- Job: backbone of a robot hand, from wrist flange to knuckles. 200 a year.
- Datum: centre of the flange's lower face; x toward the thumb, y toward the back, z along the fingers.
- Stands on the flange's top, z = 8, a 47 × 36 mm oval that passes M2 screws from below.
- Four finger pivots along y at (x, z) = (27.1, 76.6), (8, 83), (-11.7, 80.5), (-29.1, 68.6). Their 7.2 mm bushes bear at y = -3; thrust washers at y = 5.7.
- A thumb rocker turns on pins along x at y = 0.5, z = 34, between faces at x = -14.5 and 19.1, and swings through the frame.
- Four spread drives bolt on behind, at y = 1, and the rocker's drive against the face at x = 19.1.
- Circuit boards rest at y = 13.3 and 14.6.
- A bridge before the knuckles bears at y = -3, on two countersunk M1.6 screws from behind at (x, z) = (-2.05, 85.3), (17.55, 80.6).
- The back shell's four posts rest at y = 1, with 2.2 mm pegs at (x, z) = (-34, 47), (34.8, 52), (-24.8, 17.5), (26, 17.5).
- Five leads with plugs fitted pass from back to front.
- Load: 294 N across the fingers, 150 mm above the datum.
- The palm's hollow is 79 mm wide at z = 50.

The hooked load bends the foot with 294 N × 142 mm = 42 N m, in a plate that the thumb's rocker has to pass through. I mill the frame from 7075: at 200 a year it needs no tool, and its yield of about 500 MPa leaves room for the window's corners.

The plate is 4 mm thick, from y = -3 to 1. Its window is 33.6 × 22 mm, so ribs run past it on both faces; the left front one stands 4.8 mm proud. Legs beside the window carry the rocker's pins, and one reamer passes both so that the seats line up.

Six blind M2 threads hold the foot. One sits in the left front rib, which the load tries to lift.

Bosses 9.4 mm across lengthen the finger bushes' seats to 8.7 mm. Posts milled with the plate carry the boards. Each lead's hole has a 2.2 mm slit, so the wires enter sideways with their plugs on.

The part in FreeCAD (millimetres):

```python
"""Palm frame."""

import math
import FreeCAD as App
import Part
from FreeCAD import Vector

AXIS = 2.3  # a drive's screw axis, in the drive's own y
PIN_D = 2
PRESS = 0.02
ROCKER_PIN_HEAD = 4
PIN_SEAT, LEG_SEAT = PIN_D - PRESS, ROCKER_PIN_HEAD - PRESS  # seats in aluminium are reamed under size
SINK_D = 3.3
# x, z, rest, side, lean; side, lean: where its spread drive lies
FINGERS = {"index": (27.1, 76.6, 4, -1, 0), "middle": (8, 83, 0, -1, 4),
           "ring": (-11.7, 80.5, -3.5, 1, 0), "little": (-29.1, 68.6, -11, 1, -4)}
THUMB_Z = 34
ROCKER_Y = 0.5
ROCKER_ARM = 11.5
FLANGE_TOP = 8
FRAME_FRONT, FRAME_BACK, LEG_BACK, LEFT_LEG, RIGHT_LEG = -3, 1, 10.5, (-18.5, -14.5), (19.1, 23.1)
WINDOW, RIB_TOP, RIGHT_RIB_TOP, RIB_OUT = (18.5, 40.5), 42.4, 41.1, 27.4  # the rocker's window, and the legs' back ribs; the right one ends under a spread motor
RIB_FRONT, RIB_LOW, RIB_END = -7.8, -5.6, 66  # front ribs take the fingers' bending past the window and the grommets
TRUNNION_SEAT = 7.2
BOSS_D = 9.4
BOSS_BACK = 5.7
LEVER = 7
LEVER_DROOP = 1.2
MOUNT_HALF = 5.6
MOUNT_SCREWS = 3.6
MOUNT_Z = -20.4
LEVER_PIN, SPREAD_PIN, ROTATION_PIN = 5.9, -0.8, -1.9  # y and z of the pin that a drive in the palm pushes
BRIDGE_POSTS = [(-2.05, 85.3), (17.55, 80.6)]
FOOT_SCREWS = [(-16, -0.3), (-16, 7.6), (4.3, -0.3), (4.3, 7.6), (21.1, 4.4), (-19.3, -5.3)]  # the last holds down the front rib, which a hooked load pulls on
BACK_POSTS = [(-34, 47), (34.8, 52), (-24.8, 17.5), (26, 17.5)]
MAIN_Y = 13.3
MAIN_POSTS = [(15.4, 60), (15.4, 69), (-17.6, 66)]
POWER_Y = 14.6
POWER_POSTS = [(-16.5, 28), (21.1, 28), (4.3, 12)]
GROMMET_D, GROMMET_SLIT, GROMMETS = 4, 2.2, {"index": (15.5, 44.3), "middle": (2.5, 44.3), "ring": (-5, 44.3), "little": (-26.2, 24), "thumb": (-11.6, 44.3)}
Y, Z = Vector(0, 1, 0), Vector(0, 0, 1)
LEFT, FRONT = Vector(-1, 0, 0), Vector(0, -1, 0)
PITCH = {2: 0.4}
# A bore is (kind, at, way, d, depth); kind: drill, ream, sink (90 degrees), blind (a blind thread)


def outline(corners, y):
    """A flat face at y through corners (x, z), or (x, z, radius) where they are rounded."""
    points, bends = [Vector(c[0], y, c[1]) for c in corners], []
    for k, (corner, p) in enumerate(zip(corners, points)):
        r = corner[2] if len(corner) > 2 else 0
        if not r:
            bends.append([p])
            continue
        a, b = (points[k - 1] - p).normalize(), (points[(k + 1) % len(points)] - p).normalize()
        half = math.acos(max(-1, a.dot(b))) / 2
        bends.append([p + a * (r / math.tan(half)), p + (a + b).normalize() * (r / math.sin(half) - r), p + b * (r / math.tan(half))])
    edges = []
    for bend, after in zip(bends, bends[1:] + bends[:1]):
        if len(bend) > 1:
            edges.append(Part.Arc(*bend).toShape())
        edges.append(Part.LineSegment(bend[-1], after[0]).toShape())
    return Part.Face(Part.Wire(edges))


def rect(u0, u1, v0, v1, r=0, r_top=None):
    r_top = r if r_top is None else r_top
    return [(u0, v0, r), (u1, v0, r), (u1, v1, r_top), (u0, v1, r_top)]


def slab(start, end, corners):
    """Draws an outline across y and extrudes it from start to end."""
    return outline(corners, start).extrude(Y * (end - start))


def rod(at, way, d, length, end_d=None):
    if end_d is None:
        return Part.makeCylinder(d / 2, length, at, way)
    return Part.makeCone(d / 2, end_d / 2, length, at, way)


def drill(shape, bores):
    for kind, at, way, d, depth in bores:
        shape = shape.cut(rod(at, way, d, depth, d - 2 * depth if kind == "sink" else None))
        if kind == "blind":
            shape = shape.cut(rod(at, way, d - PITCH[d], depth + 2 * PITCH[d]))
    return shape


def reamed(at, way, d, depth, lead=0.2):
    return [("ream", at, way, d, depth), ("sink", at, way, d + 2 * lead, lead + 0.1)]


def sunk(at, way, depth, hole=1.7, sink=SINK_D):
    """The hole of a countersunk screw, M1.6 unless said."""
    return [("drill", at, way, hole, depth), ("sink", at, way, sink, (sink - hole) / 2)]


CLEVIS_Y = FRAME_BACK + MOUNT_HALF
ROTATION_X = RIGHT_LEG[0] - MOUNT_HALF
ROCKER_PIN = (ROCKER_Y + ROCKER_ARM, THUMB_Z)


def spread_place(finger):
    """A spread drive hangs on the frame's back, under its lever's pin."""
    x, z, rest, side, lean = finger
    pin = Vector(x, CLEVIS_Y, z) + App.Rotation(Y, rest).multVec(Vector(side * LEVER, 0, -LEVER_DROOP))
    turn = App.Rotation(Y, lean) * App.Rotation(Z, -90 * side)
    return App.Placement(pin + turn.multVec(Vector(0, -LEVER_PIN, -SPREAD_PIN)), turn)


ROTATION_PLACE = App.Placement(Vector(ROTATION_X, ROCKER_PIN[0] - LEVER_PIN, ROCKER_PIN[1] - ROTATION_PIN), App.Rotation())


def mount_spots(place, through, offsets=(-MOUNT_SCREWS, MOUNT_SCREWS)):
    """Where the heads of a motor mount's screws lie: on the frame's front, or outside its right leg. Its dowel lies midway."""
    spots = [place.multVec(Vector(0, AXIS + offset, MOUNT_Z)) for offset in offsets]
    return [Vector(p.x, FRAME_FRONT, p.z) if through == Y else Vector(RIGHT_LEG[1], p.y, p.z) for p in spots]


def mount_bores(place, through):
    """Two M2 screws, and the seat of the dowel between them."""
    dowel = mount_spots(place, through, [0])[0]
    seat = reamed(dowel + Y * FRAME_T, FRONT, PIN_SEAT, FRAME_T) if through == Y else reamed(dowel, through, PIN_SEAT, FRAME_T)
    return [b for p in mount_spots(place, through) for b in sunk(p, through, FRAME_T, hole=2.2, sink=3.8)] + seat


FRAME_T = FRAME_BACK - FRAME_FRONT
MIDDLE_POST, RIGHT_POST = rect(1.5, 6.8, FLANGE_TOP, 15, 0, 1), rect(*RIGHT_LEG, 12.5, 31, 1)
FRAME_BORES = [*[b for f in FINGERS.values() for b in reamed(Vector(f[0], FRAME_FRONT, f[1]), Y, TRUNNION_SEAT, BOSS_BACK - FRAME_FRONT, 0.3)],
               *[b for f in FINGERS.values() for b in mount_bores(spread_place(f), Y)], *mount_bores(ROTATION_PLACE, LEFT),
               *reamed(Vector(RIB_OUT, ROCKER_Y, THUMB_Z), LEFT, LEG_SEAT, RIB_OUT - LEFT_LEG[0] + 1),  # both legs in line, in one pass
               *[b for x, z in BRIDGE_POSTS for b in sunk(Vector(x, FRAME_BACK, z), FRONT, FRAME_T)],
               *[("drill", Vector(x, FRAME_FRONT, z), Y, 2.4, FRAME_T) for x, z in BACK_POSTS],
               *[("drill", Vector(x, FRAME_BACK, z), FRONT, GROMMET_D, FRAME_T) for x, z in GROMMETS.values()],
               *[("blind", Vector(x, MAIN_Y, z), FRONT, 2, 3.4) for x, z in MAIN_POSTS],
               *[("blind", Vector(x, POWER_Y, z), FRONT, 2, 3.4) for x, z in POWER_POSTS],
               *[("blind", Vector(x, y, FLANGE_TOP), Z, 2, 4.6) for x, y in FOOT_SCREWS]]

(l0, l1), (r0, r1) = LEFT_LEG, RIGHT_LEG
frame = slab(FRAME_FRONT, FRAME_BACK, [(-23, FLANGE_TOP), (r1, FLANGE_TOP), (28.6, 15.5, 2), (28.6, 20, 5), (RIB_OUT, 24, 6), (RIB_OUT, 38, 6), (37.8, 47.5, 3), (37.8, 58, 5),
                                       (33.5, 70, 10), (33.5, 83, 5), (18, 84, 5), (13, 89.5, 5), (-18, 86.5, 5), (-20.5, 75, 3.2), (-35.3, 75, 5), (-35.3, 54, 4), (-37.5, 50, 2),
                                       (-36.9, 43, 3), (-31, 24, 10), (-27, 14, 5)])
frame = frame.cut(slab(FRAME_FRONT, FRAME_BACK, rect(l1, r0, *WINDOW, 2.1)))  # the rocker's window
added = [
    slab(FRAME_BACK, LEG_BACK, [(l0, FLANGE_TOP), (l1 + 1.3, FLANGE_TOP), (l1 + 1.3, 15, 1), (l1, 18.5, 3), (l1, THUMB_Z, 1), (l0, THUMB_Z, 1)]),
    slab(FRAME_BACK, ROCKER_Y + 3.5, rect(l0, l1, 30, RIB_TOP, 1)),
    slab(FRAME_BACK, POWER_Y, RIGHT_POST),
    slab(FRAME_BACK, LEG_BACK - 2.5, [(r0, FLANGE_TOP), (r1, FLANGE_TOP), (r1, 20.5, 2.1), (RIB_OUT, 24, 1), (RIB_OUT, RIGHT_RIB_TOP, 1), (r0, RIGHT_RIB_TOP, 1)]),
    slab(FRAME_BACK, POWER_Y, MIDDLE_POST),
    slab(RIB_FRONT, FRAME_FRONT, [(-21.3, FLANGE_TOP), (-17.3, FLANGE_TOP), (-17.3, 39.5, 4), (-14.5, 43, 4), (-14.5, RIB_END, 1.5), (-17.8, RIB_END, 1.5),
                                  (-18.8, 48.8, 2.1), (-27.5, 46, 3), (-27.5, 32, 4), (-23.2, 27.5, 4), (-23.2, 14, 6)]),
    slab(RIB_LOW, FRAME_FRONT, rect(r0, RIB_OUT, 32.5, 50, 1)),
    slab(RIB_FRONT, FRAME_FRONT, [(r0, 41.3, 1), (RIB_OUT, 41.3, 1), (RIB_OUT, 52, 6), (25.25, 56, 6), (25.25, RIB_END - 1, 1.5), (22.15, RIB_END - 1, 1.5), (22.15, 56, 6), (r0, 52, 6)]),
]
for (x, z), top in [(p, MAIN_Y) for p in MAIN_POSTS] + [(POWER_POSTS[0], POWER_Y)]:
    added.append(rod(Vector(x, FRAME_BACK, z), Y, 3.9, top - FRAME_BACK))
for f in FINGERS.values():
    added.append(rod(Vector(f[0], FRAME_BACK, f[1]), Y, BOSS_D, BOSS_BACK - FRAME_BACK))
frame = frame.fuse(added).removeSplitter()

frame = frame.cut(Part.makeBox(32 - (r0 - 3), 3, 31 - 24.6, Vector(r0 - 3, -4, 24.6)))  # clears the thumb's fork, which the rocker carries
frame = frame.cut(slab(ROCKER_Y - 2.1, FRAME_BACK, [(-40, THUMB_Z - 2.2), (l0, THUMB_Z - 2.2, 2.1), (l0, THUMB_Z + 2.2, 2.1), (-40, THUMB_Z + 2.2)]))  # the way in for the rocker's pin
for x, z in GROMMETS.values():  # a lead comes out of its hole sideways, with its plugs on
    if z > WINDOW[1]:
        slit = rect(x - GROMMET_SLIT / 2, x + GROMMET_SLIT / 2, z - 4.5, z)
    else:
        slit = rect(x - 8, x, z - GROMMET_SLIT / 2, z + GROMMET_SLIT / 2)
    frame = frame.cut(slab(FRAME_FRONT, FRAME_BACK, slit))
for place in map(spread_place, FINGERS.values()):  # the ribs give way to the mounts' screws, and to the drill under a dowel
    for spot in mount_spots(place, Y):
        frame = frame.cut(rod(spot, FRONT, 4.2, FRAME_FRONT - RIB_FRONT))
    frame = frame.cut(rod(mount_spots(place, Y, [0])[0], FRONT, PIN_D - 0.2, 1))
frame = drill(frame, FRAME_BORES)

result = frame.removeSplitter()
Part.show(result)
```
